- Holds the stator of a 2.2 kW, 12,000 rpm spindle motor, joins its two bearing carriers and gets rid of the heat.
- Datum: front end face, distances rearward. The rear carrier's face lies at 169 mm.
- Stator: 62 mm across, from 33 to 133 mm, put in hot from the front. Winding heads 54 mm across stand out 17 mm at each end and need 3 mm of air to metal.
- Carriers: each centres in a bore, 61.9 mm in front and 60 mm behind. M4 screws on a 69 mm circle: four in front at 45°, three behind; leads pass at the fourth place.
- Outside: a steel sleeve with a 77 mm bore, shrunk on. A 3 mm pin at 98 mm, at 45°, locks it and reaches in to 33.5 mm radius. Its hole is drilled and reamed through both once the sleeve is on and cold.
- Heat: about 390 W, taken by 8 l/s of air blown lengthways under the sleeve.
- 300 a year.

The air runs lengthways, so the cooling section can be the same from end to end: an extrusion. 6063-T6 extrudes thin fins and conducts well. The profile is sawn, turned over its tops, and bored in one holding so that both carriers line up.

Between a 70 mm root and the sleeve stand 24 fins, 1.2 mm thick and 3.5 high. They leave about 550 mm² for the air, which then moves at 14.5 m/s. Four lands, 11 mm wide, carry the M4 threads and the pin; a fin could not.

The tops are turned to 77.03 mm for the shrink fit, so sleeve and lands act as one tube.

The stator's bore is 61.9 mm, 0.1 mm under the stator, so it still grips when the aluminium is warm. Behind the stator it narrows to 60 mm. That step stops the stator at its place, and it still leaves the winding head its 3 mm.

CAD program (CadQuery, mm):

```python
"""Stator housing.

z = 0 is the rear end face and z runs forward; the front end face, the brief's datum, lies at z = 169.
Names in _X are stations along the spindle, on which the front end face lies at 118.
"""

from math import cos, radians, sin
import cadquery as cq

FLOAT = 10
PITCH = {3: 0.5, 4: 0.7, 5: 0.8, 6: 1}
WEAR_X = -1
WEAR_T = 4
RIM_H = 2
SUNK_TAP = 10
FLOAT_X = WEAR_X + WEAR_T + RIM_H + FLOAT
FLOAT_T = 12
SEAT_X = FLOAT_X + FLOAT_T
CLAMP_FLANGE_T = 10
CLAMP_SPIGOT_L = 11
CONE_GAP = 1.5
CONE_X, CONE_L = SEAT_X + CLAMP_FLANGE_T, CLAMP_FLANGE_T + CLAMP_SPIGOT_L
COLLAR_D = 83
COLLAR_X = CONE_X + CONE_GAP - CONE_L
SLEEVE_PIN_D, SLEEVE_PIN_L, SLEEVE_PIN_X = 3, 8, COLLAR_X + 2.5
SLEEVE_PIN_FLOOR = COLLAR_D / 2 - SLEEVE_PIN_L
SLEEVE_BORE = 77
SLEEVE_END_X = 118
SHRINK = 0.03
CORE_D, CORE_X, CORE_REAR_BORE = SLEEVE_BORE + SHRINK, -51, 60
ROOT_D = 70
LUGS = 4
LUG_ANGLE = 45
LUG_W = 11
FINS, FIN_W, FIN_PITCH = 6, 1.2, 10.5  # in each cooling channel; degrees
LUG_CIRCLE = 69
STATOR_D = 62
STATOR_X = -15
STATOR_SEAT = STATOR_D - 0.1  # shrunk on at 150 C; 0.04 of grip is left at 100 C


def tap(points, z, d, depth):
    """Blind threads from height z, upward or, with a negative depth, downward; the core holes go three pitches deeper."""
    core_depth = depth + (3 if depth > 0 else -3) * PITCH[d]
    plane = cq.Workplane("XY", origin=(0, 0, z))
    thread = plane.pushPoints(points).circle(d / 2).extrude(depth)
    core = plane.pushPoints(points).circle((d - PITCH[d]) / 2).extrude(core_depth)
    return thread.union(core)


def circle(d, count, start=0):
    """Points of a hole circle."""
    return [(d / 2 * cos(radians(start + 360 * k / count)), d / 2 * sin(radians(start + 360 * k / count))) for k in range(count)]


LUG_HOLES = circle(LUG_CIRCLE, LUGS, LUG_ANGLE)
REAR_LUG_HOLES = LUG_HOLES[1:]  # none at 45 degrees, where the leads pass through the rear carrier
FIN_ANGLES = [FIN_PITCH * (k - (FINS - 1) / 2) for k in range(FINS)]


def core_outline(d):
    """The stator housing's extruded outside: four lands for the screws, and fins between them."""
    outline = cq.Sketch().circle(ROOT_D / 2)
    # each bar runs right across and makes two opposite lands or fins
    for k in range(LUGS // 2):
        turn = 360 / LUGS * k
        outline = outline.rect(2 * d, LUG_W, angle=LUG_ANGLE + turn)
        for angle in FIN_ANGLES:
            outline = outline.rect(2 * d, FIN_W, angle=angle + turn)
    return outline.circle(d / 2, mode="i").clean()


length, shoulder = SLEEVE_END_X - CORE_X, STATOR_X - CORE_X
rear_r, seat_r = CORE_REAR_BORE / 2, STATOR_SEAT / 2

# rear bore and stator seat, with their lead-in chamfers
bore = (
    cq.Workplane("XZ")
    .polyline([
        (0, 0),
        (rear_r + 0.6, 0),
        (rear_r, 0.6),
        (rear_r, shoulder - 0.3),
        (rear_r + 0.3, shoulder),
        (seat_r, shoulder),
        (seat_r, length - 0.6),
        (seat_r + 0.6, length),
        (0, length),
    ])
    .close()
    .revolve(360, (0, 0, 0), (0, 1, 0))
)

# sleeve pin hole, drilled inward from the rim
out = cq.Vector(cos(radians(LUG_ANGLE)), sin(radians(LUG_ANGLE)), 0)
pin_hole = (
    cq.Workplane(cq.Plane(
        origin=out * (CORE_D / 2) + cq.Vector(0, 0, SLEEVE_PIN_X - CORE_X),
        xDir=(0, 0, -1),
        normal=out,
    ))
    .circle(SLEEVE_PIN_D / 2)
    .extrude(-(CORE_D / 2 - SLEEVE_PIN_FLOOR + 0.5))
)

housing = (
    cq.Workplane("XY")
    .placeSketch(core_outline(CORE_D))
    .extrude(length)
    .cut(bore)
    .cut(tap(LUG_HOLES, length, 4, -SUNK_TAP))
    .cut(tap(REAR_LUG_HOLES, 0, 4, SUNK_TAP))
    .cut(pin_hole)
)

result = housing
```
